- First part in the line conductor of a 1400 W supply: it opens if anything behind it shorts.
- Mains 200 to 240 V. Steady current up to 8 A; a charging surge of 15 A at each switch-on must not age it.
- It is soldered into a 1.6 mm circuit board. Datum: the board's top.
- Free space on the board is 12 x 20 mm, and 32 mm high up to an insulated cover. A wound choke stands close by.
- Not changed in service. Air up to 55 °C, plus warmth from its neighbours.
- 200,000 a year.

A catalogue part is the only sensible choice here: a 5 x 20 ceramic cartridge, time-lag, 12.5 A, 250 V. The 8 A load is 64 % of its rating, which leaves margin for warm air, and the time-lag type rides through the surge.

Lying down, the 21 mm body with its bent leads is longer than the 20 mm free on the board. There is height to spare, so it stands on one lead. The other crosses over at 23 mm and comes down beside the body, 6 mm from the first. It then takes about 5 x 9 mm of board.

The body starts 0.5 mm above the board, and the 1 mm leads pass 1.2 mm through it for soldering. An insulating sleeve keeps the returning lead and the choke away from the end caps.

CAD program (FreeCAD, mm):

```python
"""Mains fuse. A 5 x 20 cartridge that stands on one lead; the other comes down beside it."""

import math
import FreeCAD as App
import Part
from FreeCAD import Vector

BOARD_T = 1.6
FUSE_PINS, FUSE_H = [(0, -3), (0, 3)], 23
LEAD_L = BOARD_T + 1.2


def leads(pins, d, above):
    return [
        Part.makeCylinder(d / 2, LEAD_L + above, Vector(x, y, -LEAD_L))
        for x, y in pins
    ]


bridge_l = math.dist(*FUSE_PINS) + 1.2
bridge = Part.makeBox(1.2, bridge_l, 1, Vector(-0.6, -bridge_l / 2, FUSE_H - 0.5))

fuse = (
    Part.makeCylinder(2.6, 21, Vector(*FUSE_PINS[0], 0.5))
    .multiFuse(leads(FUSE_PINS, 1, FUSE_H) + [bridge])
    .removeSplitter()
)

result = fuse
Part.show(result)
```
